An operator console opens at the front for service, and needs a door that keeps grinding dust out.

Datum: middle of the opening, seen from outside. The frame is a flat sheet with an opening of 286 x 456 mm; the console is 326 mm wide. Above the middle there are 254 mm up to an overhang, below it 258 mm down to the foot.

A soft foam strip, 12 mm wide and 18 mm thick, runs round the inside of the door and seals on the frame when squeezed to 13 mm. Two weld-on hinges sit on the right edge at 180 mm above and below the middle. Two quarter-turn locks with 20 mm barrels stand 122 mm to the left, 158 mm above and below. The door must not spring or rattle. Yearly quantity 40.

The foam pushes back all round, so the door must be stiff between its two locks. A tray does that: 2 mm DC01, laser cut, with four flanges folded and the corners welded shut, then painted.

The flanges are 15 mm deep outside. Their edges stop on the frame, and 13 mm remains behind the 2 mm sheet, just what the foam should be squeezed to. Nobody can overtighten it.

At 326 x 496 mm the door is as wide as the console and laps 20 mm over the frame on every side. That leaves room for the 12 mm strip inside the flange. It also stays 6 mm under the overhang and 10 mm above the foot.

The lock holes are 20.3 mm. The hinge leaves weld to the right flange, which gives them a square edge to sit on.

The model, in CadQuery:

```python
"""Console door. Seen from inside."""

from math import cos, radians, sin
import cadquery as cq

SHEET = 2
LOCK_D = 20
DESK_W = 326
FRONT_H = 496
FRONT_RIM = 15
FRONT_LOCKS = (-158, 158)
FRONT_LOCK_X = -122
EDGE_BREAK = 0.3  # of the cut edges that a hand meets, brushed on the blank


def polar(r, angle):
    return r * cos(radians(angle)), r * sin(radians(angle))


def flange(x, length, leg, t=SHEET, ears=0):
    """A flange folded up from the edge at x of a sheet on z = 0. leg: outside length; ears: what its ends stand out, to close a corner."""
    r = t

    def round_to(radius, turn):
        across, up = polar(radius, turn - 90)
        return x + across, r + t + up

    knee = (
        cq.Workplane("XZ")
        .moveTo(*round_to(r + t, 0))
        .threePointArc(round_to(r + t, 45), round_to(r + t, 90))
        .lineTo(*round_to(r, 90))
        .threePointArc(round_to(r, 45), round_to(r, 0))
        .close()
        .extrude(length / 2, both=True)
    )
    # The corner's seam stays square
    flat = (
        cq.Workplane("XY")
        .box(t, length + 2 * ears, leg - r - t, centered=(False, True, False))
        .edges("(|Y and >Z) or (|Z and >X)")
        .chamfer(EDGE_BREAK)
        .translate((x + r, 0, r + t))
    )
    return knee.union(flat)


def tray(w, h, rim, t=SHEET):
    """A sheet of w x h outside with four flanges; the corners are welded shut."""
    x, y = w / 2 - 2 * t, h / 2 - 2 * t
    sheet = cq.Workplane("XY").box(2 * x, 2 * y, t, centered=(True, True, False))
    for angle, out, half in ((0, x, y), (90, y, x), (180, x, y), (270, y, x)):
        side = flange(out, 2 * half, rim, t, ears=t - 0.2)
        sheet = sheet.union(side.rotate((0, 0, 0), (0, 0, 1), angle))
    return sheet


LOCK_HOLE = LOCK_D + 0.3

locks = (
    cq.Workplane("XY")
    .pushPoints([(-FRONT_LOCK_X, y) for y in FRONT_LOCKS])
    .circle(LOCK_HOLE / 2)
    .extrude(SHEET)
)

result = tray(DESK_W, FRONT_H, FRONT_RIM).cut(locks)
```
